- When a robot joint loses power, a pin rises and catches this part, which sits on the motor shaft. The joint is geared down 101 to 1 and must be caught within 1.5° of its own travel, in either direction.
- Datum: the shaft's axis. The part sits on a round sleeve of 22 mm, between two friction rings (22.2 to 28 mm diameter) whose faces stand 2 mm apart and press with 110 N. In a hard stop it has to slip between them.
- The pin is 6 mm across, its centre 25 mm from the axis.
- A 2 mm rod, in line with the pin, stays in the plane of this part while the joint runs. It must not be touched.
- Speed 3,000 rpm. Allow for a blow of 290 N from the pin.
- 4,500 a year.

The catch is a star with three arms. One comes round every 120° of the motor, which is 1.2° at the joint. Two arms would allow 1.8°.

It should be light, as its own inertia makes the blow. So it is only a ring, about 1.7 mm wide, with slim arms, 2 mm thick to fill the gap between the friction rings. The bore is 22.24 mm, which leaves 0.12 mm of play all round the sleeve, so the wheel can slip.

The arms end 23.6 mm from the axis, 0.4 mm short of the rod. They taper from 3.5 to 1.2 mm, which spreads the bending along them. At a radius of 17 mm, where an arm is 2.5 mm wide, 290 N x 6.6 mm gives about 930 MPa. The ring swells toward each arm, and 3 mm radii soften the corners.

That stress needs 42CrMo4 at 48 HRC, which yields at about 1,350 MPa. The star is laser cut soft, then hardened, tempered and ground flat.

The model, in CadQuery:

```python
"""Arm brake wheel."""

import math
import cadquery as cq

journal = 10
pin_at = 25  # brake pin, from the axis
sleeve = journal + 1  # of the brake hub

WHEEL = 2
WHEEL_ARMS = 3
WHEEL_RING = 1.8
WHEEL_PLAY = 0.12
ARM_ROOT, ARM_TIP, ARM_SHOULDER, ARM_BLEND = 3.5, 1.2, 2, 3
PUSH_ROD = 1


def polar(r, angle):
    return (r * math.cos(math.radians(angle)), r * math.sin(math.radians(angle)))


def brake_wheel():
    """A light star whose ring and tapered arms spring alike. Caught at full speed it has 0.035 J and strikes with 290 N, the slip torque counted in:
    that is about 1000 MPa, in steel that yields at 1350"""
    root, tip = sleeve + WHEEL_RING, pin_at - PUSH_ROD - 0.4
    flank = math.degrees(math.acos(root / (root + ARM_SHOULDER)))
    step = 360 // WHEEL_ARMS

    # the ring swells along its tangents toward each arm
    outline = cq.Workplane("XY").moveTo(*polar(root, -flank))
    for a in range(0, 360, step):
        outline = (
            outline.lineTo(*polar(root + ARM_SHOULDER, a))
            .lineTo(*polar(root, a + flank))
            .threePointArc(polar(root, a + step / 2), polar(root, a + step - flank))
        )
    wheel = outline.close().extrude(WHEEL)

    arm = (
        cq.Workplane("XY")
        .polyline([(root - 1, -ARM_ROOT / 2), (tip, -ARM_TIP / 2), (tip, ARM_TIP / 2), (root - 1, ARM_ROOT / 2)])
        .close()
        .extrude(WHEEL)
    )
    for a in range(0, 360, step):
        wheel = wheel.union(arm.rotate((0, 0, 0), (0, 0, 1), a))

    return (
        wheel.edges("|Z")
        .filter(lambda e: root + 0.1 < math.hypot(e.Center().x, e.Center().y) < root + ARM_SHOULDER)
        .fillet(ARM_BLEND)
        .cut(cq.Workplane("XY").circle(sleeve + WHEEL_PLAY).extrude(WHEEL))
    )


result = brake_wheel()
```
